Housing for a sprung locking pin on the side of a square steel guide tube. Distances run outward from the tube's outer face, along the pin.

- The guide's wall is 2.5 mm thick and has a 14 mm hole on the pin's axis. Nothing may stand out inside the guide.
- The pin's 10 mm nose slides in the housing. At rest the nose ends 14.8 mm out, and it is pulled 7 mm.
- Behind it sits a spring of 9.6 mm outside diameter, which needs the space up to 35 mm.
- A gland with 15 mm of M12 thread and an 18 mm head closes that space. Threadlocker holds it.
- The slider inside the guide loads the pin sideways with up to 2.2 kN, 6.3 mm inside the datum.
- Two per machine, 600 a year; gym air and sweat.

This is a turned piece, welded to the guide, so I take S235 bar, 19.05 mm in diameter. A leaded free-cutting steel would turn faster but weld badly.

A spigot of 13.8 mm drops into the 14 mm hole and puts the barrel on the pin's axis before welding. It is 2 mm long in a 2.5 mm wall, so it stays clear of the slider's space and supports the pin close to its load.

One 10.2 mm bore runs right through. It guides the 10 mm nose, clears the spring, and is also the tapping size for M12. The thread is 18 mm deep for the gland's 15. The body is 50 mm long: 35 mm up to the gland's end, plus its thread. Around the thread 3.5 mm of wall remains.

It is parted off complete from the bar. The bore is masked when the frame is powder-coated. That leaves it bare, and with 0.2 mm of play around the nose, rust from sweat could make the pin stick. So I have the bore brushed thinly with water-resistant grease before the pin goes in, and again in service, but only inward of the thread. Grease on the thread would keep the threadlocker from holding, and a loose gland lets go of the pin. The pin therefore goes in dry and picks up its grease in the bore. For regreasing in service, pin and thread are degreased first, and the gland gets fresh threadlocker.

The part in CadQuery (millimetres):

```python
"""Pin barrel."""

import cadquery as cq

BARREL_D, BARREL_BORE, BARREL_LENGTH, BARREL_THREAD = 19.05, 10.2, 50, 18
BARREL_SPIGOT = (13.8, 2)


result = (
    cq.Workplane("XY")
    .circle(BARREL_D / 2)
    .extrude(BARREL_LENGTH)
    .faces("<Z")
    .workplane()
    .circle(BARREL_SPIGOT[0] / 2)
    .extrude(BARREL_SPIGOT[1])
    .faces(">Z")
    .workplane()
    # The bore stays bare; it is greased inward of the thread before the pin goes in
    .cboreHole(BARREL_BORE, 12, BARREL_THREAD)
)
```
